- Closes the left side of a toy robot's base, between its body shells and the turning wheel.
- Datum: the axle line and the robot's middle plane.
- Gearbox inside: its outer face is 25.7 mm out, with a 10 mm bearing tube on the axle that ends 29.4 mm out. It takes two 2 mm tapping screws, one 7.7 mm behind and 18.2 mm below the axle, one 7.7 mm ahead and 16.5 mm above. On its face, a pin boss 10.5 mm below the axle reaches 27.6 mm out, and two screw heads 27.4 mm.
- Wheel: its nearest face turns 29.9 mm out.
- Body shells: 1.6 mm walls that overlap the panel's edge. They cover it out to 14.2 mm at the lower front and 18 mm at the lower rear. The front and rear shells meet in a seam 4 mm behind the axle.
- A speaker seat behind the gearbox reaches 15.5 mm out. A screw boss for the switch board, 18.2 mm above the axle, reaches 16.5 mm.
- Handling loads only; indoors, with floor dust.
- 100,000 a year.

The panel has to fill a curved opening and stay clear of a wheel that turns just outside it. I mould it in ABS as a shallow tray with 1.4 mm walls, drawn along the axle with 1° of draft.

Its outer face stops at 29.4 mm, which leaves 0.5 mm to the wheel. The rim starts 11.5 mm out in front, so it tucks 2.7 mm under the shell. Behind the seam it steps out to 16.8 mm to clear the speaker seat and the switch board's boss. The skin sits 0.15 mm inside the shells' walls.

A 10.4 mm hole passes the bearing tube. Two dimples reach in to the gearbox face and end in 1.3 mm floors, so the screws clamp solid plastic and their heads stay below the surface. A hook-shaped relief 0.45 mm deep marks the front. Its outer edge would lock the panel in a mould that opens only along the axle, so a slide forms the relief and draws out forward.

The model, in build123d:

```python
"""Left side panel. x runs out from the robot's middle plane, y back from the axle, and z up from the floor, which lies 34.6 below the axle."""

import math
from build123d import *

FRONT, REAR = -1, 1  # the two sides of a seam, along y
LEFT, RIGHT = 1, -1  # the robot's own sides, along x
DRAFT = 1
RIB_DRAFT = 0.6
WALL = 1.6
GAP = 0.15  # between mouldings that lie side by side
FAR = 60  # reach of a cut that runs right through
CLEAR_D = 2.3
WELL_D = 4.6
SCREW_FLOOR = 1.3  # under a screw's head
AXLE_Z = 34.6
SEAM_Y = 4
BASE_X = 29.4
BASE_BOTTOM = 6.2
BASE_CROWN = 0.15  # share of its depth that the base loses toward the wheels
BASE_PROFILE = {FRONT: [(-14, 6.7, 8), (-23.5, 13, 8), (-29.4, 33, 10), (-15.8, 70)], REAR: [(16, 6.6, 6), (27, 17, 8), (27, 48, 10), (18, 70)]}
ROOF_Z = 60.6
ROOF_SLOPE = 0.09
PANEL_RIM_X = {FRONT: 11.5, REAR: 16.8}
PANEL_RELIEF = [(16.6, 28.7), (27.2, 28.7), (27.2, 22.5), (20.5, 17.6), (16.6, 17.6), (16.6, 22.4), (22.3, 22.4), (22.3, 26), (16.6, 26)]
RELIEF_DEPTH = 0.45
CORE_WALL = 1.4
JOURNAL_D = 7
CASE_Z = (12.3, 24.2)
CASE_FLOOR = 1.5
LID_Z = CASE_Z[1] + CASE_FLOOR
PANEL_SCREWS = [(-18.2, -7.7), (16.5, 7.7)]


def sin(degrees):
    return math.sin(math.radians(degrees))


def tan(degrees):
    return math.tan(math.radians(degrees))


def spot(axis, d, u, v):
    """The point at d along the axis, with u and v on the two other axes in their usual order."""
    return Vector({"x": (d, u, v), "y": (u, d, v), "z": (u, v, d)}[axis])


def inset(points, by):
    """An outline of (u, v, corner radius) moved inward."""
    flat = [Vector(*p[:2]) for p in points]
    hand = math.copysign(1, sum(a.cross(b).Z for a, b in zip(flat, flat[1:] + flat[:1])))
    moved = []
    for k, p in enumerate(flat):
        a, b = (p - flat[k - 1]).normalized(), (flat[(k + 1) % len(flat)] - p).normalized()
        q = p + Vector(0, 0, hand).cross(a + b) * (by / (1 + a.dot(b)))
        r = points[k][2] if len(points[k]) > 2 else 0
        moved.append((q.X, q.Y, r and max(r - math.copysign(1, hand * a.cross(b).Z) * by, 0.2)))
    return moved


def outline(points, place):
    """A closed wire through (u, v, corner radius); place(u, v) lays it in space."""
    flat, corners = [place(*p[:2]) for p in points], []
    for k, p in enumerate(flat):
        a, b = (flat[k - 1] - p).normalized(), (flat[(k + 1) % len(flat)] - p).normalized()
        r, half = points[k][2] if len(points[k]) > 2 else 0, a.get_angle(b) / 2
        corners.append([p + a * (r / tan(half)), p + (a + b).normalized() * (r / sin(half) - r), p + b * (r / tan(half))] if r else [p])
    edges = []
    for here, ahead in zip(corners, corners[1:] + corners[:1]):
        if len(here) > 1:
            edges.append(Edge.make_three_point_arc(*here))
        edges.append(Edge.make_line(here[-1], ahead[0]))
    return Wire(edges)


def taper(first, second, axis, d0, d1):
    """A ruled solid from one outline at d0 to another at d1."""
    return Solid.make_loft([outline(first, lambda u, v: spot(axis, d0, u, v)), outline(second, lambda u, v: spot(axis, d1, u, v))], ruled=True)


def prism(points, axis, d0, d1, draft=0):
    """An outline at d0, drawn to d1 and narrowing by the draft on the way (widening, if that is negative)."""
    if draft:
        return taper(points, inset(points, abs(d1 - d0) * tan(draft)), axis, d0, d1)
    return Solid.extrude(Face(outline(points, lambda u, v: spot(axis, d0, u, v))), spot(axis, d1 - d0, 0, 0))


def rod(axis, at, d0, d1, diameter, draft=0):
    """A round boss or hole of that diameter at d0, narrowing by the draft toward d1."""
    way, length = spot(axis, d1 - d0, 0, 0).normalized(), abs(d1 - d0)
    plane = Plane(spot(axis, d0, *at), x_dir=spot(axis, 0, 0.6, 0.8), z_dir=way)
    return Solid.make_cone(diameter / 2, diameter / 2 - length * tan(draft), length, plane) if draft else Solid.make_cylinder(diameter / 2, length, plane)


def less(shape, *others):
    return Part(list(shape.cut(*others).solids()))


def united(shape, *others):
    return Part(list(shape.fuse(*others).solids()))


def crowned(profile, x):
    return [(p[0] * (1 - BASE_CROWN * (x / BASE_X) ** 2), *p[1:]) for p in profile]


def roof_z(y):
    return ROOF_Z - ROOF_SLOPE * abs(y - SEAM_Y)


def panel_skin(wall=0):
    """The left side panel's outside, whose edge lies under the body shells; with wall, the room in it."""
    (yf, zf), (yr, zr) = (-19.6, roof_z(-19.6)), (22.6, roof_z(22.6))
    profile = [(SEAM_Y, BASE_BOTTOM), *BASE_PROFILE[FRONT][:-1], (yf, zf, 4), (SEAM_Y, ROOF_Z), (yr, zr, 4), *BASE_PROFILE[REAR][-2::-1]]
    x0, x1 = PANEL_RIM_X[FRONT] - 1 - wall, BASE_X - wall
    wires = []
    for x in (x0, (x0 + x1) / 2, x1):
        squeeze = 1 - tan(DRAFT) * (x - 10) / 27
        points = [(p[0], AXLE_Z + (p[1] - AXLE_Z) * squeeze, *p[2:]) for p in crowned(profile, x)]
        wires.append(outline(inset(points, WALL + GAP + wall), lambda u, v: Vector(x, u, v)))
    return Solid.make_loft(wires)


def in_drive(hand, x, z):
    """Where a point of a gearbox lies in the front view."""
    return hand * z, AXLE_Z + hand * x


def screw_well(axis, at, face, mouth, floor=SCREW_FLOOR):
    """A clearance hole through a floor that bears at face, and the well for the head behind it."""
    way = math.copysign(1, mouth - face)
    return united(rod(axis, at, face - way * 0.5, face + way * (floor + 0.5), CLEAR_D), rod(axis, at, face + way * floor, mouth, WELL_D - 0.3, -RIB_DRAFT))


def panel_screws(hand):
    """y and z of the screws that hold a side panel to its gearbox."""
    return [(-y, in_drive(hand, x, 0)[1]) for x, y in PANEL_SCREWS]


def panel_rim(less_wall=0):
    """All inboard of the left panel's rim, which steps out behind the seam to clear the speaker and the switch board's boss."""
    front, rear = (PANEL_RIM_X[side] + less_wall for side in (FRONT, REAR))
    return prism([(0, -FAR), (front, -FAR), (front, SEAM_Y), (rear, SEAM_Y + 3), (rear, FAR), (0, FAR)], "z", -10, 80)


hand = LEFT

relief = less(prism([(*p, 0.6) for p in PANEL_RELIEF], "y", -10, -30), panel_skin(RELIEF_DEPTH))
dimples = [rod("x", at, LID_Z, BASE_X, WELL_D + 2.2, -DRAFT) for at in panel_screws(hand)]
with BuildPart() as panel:
    add(panel_skin())
    add(less(panel_skin(CORE_WALL), *dimples), mode=Mode.SUBTRACT)
    add([panel_rim(), relief], mode=Mode.SUBTRACT)
    add(rod("x", (0, AXLE_Z), LID_Z, BASE_X + 1, JOURNAL_D + 3.4), mode=Mode.SUBTRACT)
    add([screw_well("x", at, LID_Z, BASE_X + 1) for at in panel_screws(hand)], mode=Mode.SUBTRACT)
    if hand == RIGHT:
        mirror(about=Plane.YZ, mode=Mode.REPLACE)

result = panel.part
```
